This is the face of a wall clock, and it also carries the movement. It sits inside the half-round top of a gold steel band whose inside is 197.6 mm across. Nothing that fixes it to the band may show from the front.

From the dial's centre: the movement's M8 bush comes through from behind, and a 14 mm washer and a nut clamp it from the front. Movement, cell and pendulum together weigh about 0.11 kg. A flat steel hanger lies against the back. The black hands reach 80 and 53.5 mm.

The hours need marking in a way that lasts, and twelve must end up truly at the top when the dial is fixed in the band. Indoor use, 20,000 a year.

A flat disc of DC01 steel, 0.91 mm thick, can be tack welded to the band from behind and painted gold with it, so the joint doesn't show from the front. At 197.4 mm across it leaves about 0.1 mm all round. Both rim edges are broken by 0.2 mm.

The centre hole is 8.5 mm for the M8 bush. A 2 mm wide notch runs from it toward twelve and takes a keyed pin, first in the die that makes the marks and then in the welding jig, so both agree on where twelve is. It ends 6 mm from the centre, under the washer's 7 mm radius.

Eight rings, 5 mm across on a 153 mm circle, mark the hours between the quarters, just inside the minute hand's reach. They are coined as 90° grooves 0.25 mm deep. That is well over a paint film of 0.04 mm, and only 0.27 of the sheet. One stroke blanks and pierces; a second coins the rings and flattens the rim's burr.

The model, in OpenSCAD:

```openscad
// Dial.

$fn = 96;

SHEET = 0.91;
DIAL_D = 197.4;
EDGE_BREAK = 0.2;
BUSH_HOLE = 8.5;  // clears the movement's M8 bush
INDEX_W = 2;  // a notch under the washer, for the keyed pin of the coining die and the welding jig
INDEX_L = 6;
MARK_CIRCLE = 153;
MARK_D = 5;
MARK_DEPTH = 0.25;
MARK_HOURS = [for (hour = [0:11]) if (hour % 3 != 0) hour];

eps = 0.01;

module mark() {
    translate([0, MARK_CIRCLE / 2, 0])
        rotate_extrude()
            polygon([
                [MARK_D / 2 - MARK_DEPTH - eps, eps],
                [MARK_D / 2, -MARK_DEPTH],
                [MARK_D / 2 + MARK_DEPTH + eps, eps],
            ]);
}

module blank() {
    rotate_extrude($fn = 360)
        polygon([
            [0, -SHEET],
            [DIAL_D / 2 - EDGE_BREAK, -SHEET],
            [DIAL_D / 2, -SHEET + EDGE_BREAK],
            [DIAL_D / 2, -EDGE_BREAK],
            [DIAL_D / 2 - EDGE_BREAK, 0],
            [0, 0],
        ]);
}

module bush_hole() {
    translate([0, 0, -SHEET - eps])
        linear_extrude(SHEET + 2 * eps) {
            circle(d = BUSH_HOLE);
            hull()
                for (y = [INDEX_W / 2, INDEX_L - INDEX_W / 2])
                    translate([0, y])
                        circle(d = INDEX_W);
        }
}

module dial() {
    difference() {
        blank();
        bush_hole();
        for (hour = MARK_HOURS)
            rotate(-30 * hour)
                mark();
    }
}

dial();
```
